- Job: hold a rubber splash seal flat against a wall, round a slot through which a rocking arm passes.
- Datum: centre of the slot, x across, z up.
- Wall: 2 mm steel, slot 52 x 28 mm, clearance holes 3.4 at x ±32, z 0. Nuts can be reached only from behind the wall.
- Seal: 1 mm NBR, to be squeezed to 0.8 by spacers at the same two points. Its lips reach inward to a hole of 37 x 23.4 and must be free to bend.
- Arm: 24 high; at the wall it stays within x ±20 while it rocks at up to 30 Hz.
- Free wall round the slot: 22 above its centre, 50 to the outer side. A shield on the arm swings past 5 mm in front of the seal.
- Wet wiping, sample splashes.
- Quantity: 1,600 a year.

The seal needs even pressure round the slot and no sharp obstacle for its lips, so this is a flat frame. I cut it by laser from 2 mm DC01 and paint it dark.

Its window is 52 x 28, the same as the wall's slot. The rubber is gripped up to that edge and its lips are free inside it. The arm keeps at least 6 mm from the window at the sides and 2 mm above and below.

The outline is 78 x 37 with R2 corners. That leaves 3.5 mm to the upper limit and gives the frame 4.5 mm above and below the window. With 2 mm of thickness, 3 mm remain to the passing shield.

Two 3 mm holes at x ±32 take pressed-in M3 studs that point backward. The nuts then go on behind the wall, and the wet side has no screw heads.

CAD program (build123d, mm):

```python
"""Opening plate, drawn lying flat: y is the brief's z (up), and z = 0 is the back, which lies on the seal."""

from build123d import *

OPENING_W = 78
OPENING_H = 37
SLOT_W = 52
SLOT_H = 28
OPENING_SCREW_X = 32
SHEET_T = 2
SIDES = (1, -1)  # right, left


def opening_outline(width, height):
    with BuildSketch() as outline:
        RectangleRounded(OPENING_W, OPENING_H, 2)
        RectangleRounded(width, height, 0.5, mode=Mode.SUBTRACT)
    return outline.sketch


OPENING_SCREWS = [(s * OPENING_SCREW_X, 0) for s in SIDES]

with BuildPart() as plate:
    extrude(opening_outline(SLOT_W, SLOT_H), amount=SHEET_T)
    with Locations(*OPENING_SCREWS):
        Hole(3 / 2)

result = plate.part
```
